We need a rack that holds at least fifteen 15 mL conical tubes in a centrifuge bucket. Tubes: 16.9 mm across, 120 long, with a 15 to 22 mm cone and caps 22 across and 11 high.

Measure from the bucket's pivot axis and centre. The bucket's room is an octagon, 138 × 124 mm at its rim (z +25), narrowing by 1° to a floor at z −64 with a 15 mm edge radius. At the rim its corners lie 69 × 25 and 32 × 62 mm from centre and are rounded by 40 mm; near the floor the ends of the 138 mm length also curve in, 83.2 mm from the pivot axis. Tube tips belong at z −62. The pivots lie along the 124 mm direction; there the rotor's arms leave the caps 62 mm each side of centre.

A microplate, 127.8 × 85.5 mm, must also sit on top, located on all sides, its long side along the 138. Gloved fingers lift the rack out.

At 4,500 rpm each tube, with its share of the rack, presses down with 1.2 kN. Autoclaving at 121 °C. Yearly: 6,000.

Force here runs straight down the tubes, so each well is a column that stands on the bucket's floor, and the deck only ties the columns together. Polypropylene stands the autoclave, and injection moulding makes the whole rack in one shot.

Seventeen wells fit: one central, six at 25 mm radius and ten at 48 mm. Centres are at least 24.7 mm apart, so the 22 mm caps clear each other and 3 mm of mould steel fits between the sleeves. The outer caps reach 59 mm toward the arms, inside the 62. Webs 2 mm wide tie the outer wells to the skirt. At the two wells nearest the arms, such webs would leave the mould only 0.7 mm of steel beside them, so these two are 14 mm wide, which leaves 3 mm. The plastic is about 5 mm thick there and cools slowly; if the skirt sinks a little, it still fits the bucket.

The bore opens from 17.2 to 17.65 mm for draft, with a lead-in on top. Below it, the well fits one length of cone, in this rack 22 mm: a tube with a 15 mm cone would stand 22 − 15 = 7 mm high, where the arms leave about 55 mm, and the outer caps would strike them. So the deck is marked with a cone and the figure 22, sunk 0.4 mm so that a microplate still lies flat. The mould has exchangeable core pins, above and below each well, and an exchangeable insert for the mark, so that tubes with shorter cones, down to 15 mm, get racks with wells and mark to match. The mark can't keep a wrong tube out, so the manual must also tell the user to measure the cone of each new make of tube, to use only a rack with that figure, and to swing each loaded bucket by hand before a run. The swing shows only tubes that stand too high: one with a longer cone than the mark says swings freely, but stands on its tip alone and can burst. An inner well's foot and wall cover 176 mm²: 1,200 / 176 = 7 MPa; outer wells, partly on the floor's rounded edge, need testing.

Two tabs, 20 mm high, serve as finger grips and stand 128.5 mm apart; four low stops stand 86.3 mm apart. Together they locate the microplate. A 30 mm skirt steadies the rack in the bucket.

CAD program (build123d, mm):

```python
"""Adapter 15."""

from functools import cache
from itertools import combinations
from math import cos, radians, sin, tan
from build123d import *

DRAFT = 1
PIVOT_R = 130
BUCKET_RIM = 25
SWING_R = 86.5
POCKET_X = 69
POCKET_Y = 62
PLATE_SEAT_W, PLATE_SEAT_L = 86.3, 128.5  # ANSI/SLAS microplate: between the 15 mL adapter's stops and its tabs
TIP_Z, WELL_T = PIVOT_R - 192, 2  # tube tips run at 192: 4,347 x g at 4,500 rpm
POCKET_Z, WELL_RING, TAB_R, SKIRT_H = TIP_Z - WELL_T, 48, PLATE_SEAT_L / 2 + 1.5, 30
TUBE_15 = dict(d=16.9, length=120, cone=22, cap_d=22, cap_h=11)  # 15 mL conical tube; the mould's core pins and the mark go with its cone
WELLS_15 = [(0, 0), *[(25, 15 + 60 * k) for k in range(6)], *[(WELL_RING, 30 * k) for k in range(12) if k % 6]]
Z = Vector(0, 0, 1)
CUT, KEEP = Mode.SUBTRACT, Mode.INTERSECT


def polar(r, angle, z=0):
    return Vector(r * cos(radians(angle)), r * sin(radians(angle)), z)


def outline(*corners):
    """A face through corners (u, v) or (u, v, radius)."""
    with BuildSketch() as sketch:
        with BuildLine():
            Polyline([c[:2] for c in corners], close=True)
        make_face()
        for u, v, radius in (c for c in corners if len(c) == 3):
            fillet(sketch.vertices().sort_by_distance((u, v))[0], radius)
    return sketch.sketch


def turned(*corners):
    """A solid of revolution about z through corners (r, z) or (r, z, radius)."""
    with BuildPart() as solid:
        with BuildSketch(Plane.XZ):
            add(outline(*corners))
        revolve()
    return solid.part


def octagon(quarter, radius):
    """A rounded octagon from its two corners in the first quadrant."""
    half = [*quarter, *[(-x, y) for x, y in quarter[::-1]]]
    return outline(*[(s * x, s * y, radius) for s in (1, -1) for x, y in half])


def pocket_plan(inset):
    return octagon([(POCKET_X - inset, 25 - 0.4 * inset), (32 - 0.4 * inset, POCKET_Y - inset)], 40 - inset)


@cache
def pocket(inset):
    """The room in a bucket, inset from its walls."""
    with BuildPart() as room:
        with BuildSketch(Plane.XY.offset(BUCKET_RIM)):
            add(pocket_plan(inset))
        extrude(amount=POCKET_Z - BUCKET_RIM, taper=DRAFT)
        fillet(room.faces().sort_by(Axis.Z)[0].edges(), 15 - inset)
        Cylinder(SWING_R - 3.3 - inset / 4, 200, rotation=(90, 0, 90), mode=KEEP)
    return room.part


def well(tube, bores, foot_r):
    """The sleeve round a tube, and the room in it. The cone stands on a foot under the tip, and on the wall, which runs on to the floor."""
    r, mouth = (d / 2 for d in bores)
    shoulder = TIP_Z + tube["cone"] * (r - 2) / (tube["d"] / 2 - 2)
    top = mouth + WELL_T - 0.1
    base = top - (BUCKET_RIM - POCKET_Z) * tan(radians(0.5))
    core = base - WELL_T
    core_z = TIP_Z + tube["cone"] * (core - 5.5) / (tube["d"] / 2 - 2)
    hollow = [(foot_r, POCKET_Z), (core - 1.5, core_z), (core - 0.2, core_z), (core, POCKET_Z)]
    return (turned((0, POCKET_Z), *hollow, (base, POCKET_Z), (top, BUCKET_RIM), (0, BUCKET_RIM)),
            turned((0, TIP_Z), (2, TIP_Z), (r, shoulder), (mouth, BUCKET_RIM - 0.7), (mouth + 0.7, BUCKET_RIM), (0, BUCKET_RIM)))


def adapter(tube, wells, bores, foot_r, web_w, arm_web_w, tab_angle, tab_w):
    """A deck with a skirt, wells that stand on the bucket's floor, and two lifting tabs."""
    places = [polar(*w) for w in wells]
    sleeve, room = well(tube, bores, foot_r)
    with BuildPart() as sleeves:
        with Locations(places):
            add(sleeve)
        for a, b in combinations(places, 2):
            if (b - a).length < bores[1] + 3 * WELL_T:  # room for the mould's steel between close neighbours
                with BuildSketch(Plane((a + b) / 2 + Z * POCKET_Z, x_dir=b - a, z_dir=Z)):
                    Rectangle(3.7, 16)
                extrude(amount=BUCKET_RIM - POCKET_Z, taper=0.5, mode=CUT)
        add(pocket(0.4), mode=KEEP)
    with BuildPart() as hollow:
        with BuildSketch(Plane.XY.offset(BUCKET_RIM - SKIRT_H)):
            add(pocket_plan(2.4))
        extrude(amount=SKIRT_H - WELL_T, taper=0.5)
        with BuildSketch(Plane.XY.offset(BUCKET_RIM)):
            for r, a in wells:
                if r > 40:  # ties the skirt to an outer well; wider next to the arms, where the mould's steel would be too thin
                    with Locations(Rot(Z=a) * Pos(r + bores[0] / 2 + 9, 0)):
                        Rectangle(20, arm_web_w if a % 180 == 90 else web_w)
        extrude(amount=-SKIRT_H, taper=0.5, mode=CUT)
    with BuildPart() as rack:
        with BuildSketch(Plane.XY.offset(BUCKET_RIM)):
            add(pocket_plan(0.6))
        extrude(amount=-SKIRT_H, taper=DRAFT)
        add(hollow.part, mode=CUT)
        add(sleeves.part)
        with Locations(places):
            add(room, mode=CUT)
        with BuildSketch(Plane.XY.offset(BUCKET_RIM)), PolarLocations(TAB_R, 2, tab_angle):
            RectangleRounded(3, tab_w, 1)
        extrude(amount=20, taper=DRAFT)
    return rack.part


with BuildPart() as rack:
    add(adapter(TUBE_15, WELLS_15, bores=(17.2, 17.65), foot_r=4.5, web_w=2, arm_web_w=14, tab_angle=0, tab_w=26))
    with BuildSketch(Plane.XY.offset(BUCKET_RIM)), GridLocations(80, PLATE_SEAT_W + 2, 2, 2):  # stops for a microplate
        RectangleRounded(8, 2, 0.8)
    extrude(amount=4, taper=DRAFT)
    chamfer(rack.faces().filter_by(Plane.XY).group_by(Axis.Z)[-2].edges(), 0.6)
    with BuildSketch(Plane.XY.offset(BUCKET_RIM)):  # the mark, a cone and "22", sunk so that a microplate lies flat
        add(outline((43, -4), (46, 4), (40, 4)))
        two = [(0, -4), (5, -4), (5, -3), (1, -3), (1, -0.5), (5, -0.5), (5, 4), (0, 4), (0, 3), (4, 3), (4, 0.5), (0, 0.5)]
        for x in (48, 54.5):
            add(outline(*[(x + u, v) for u, v in two]))
    extrude(amount=-0.4, mode=CUT)

result = rack.part
```
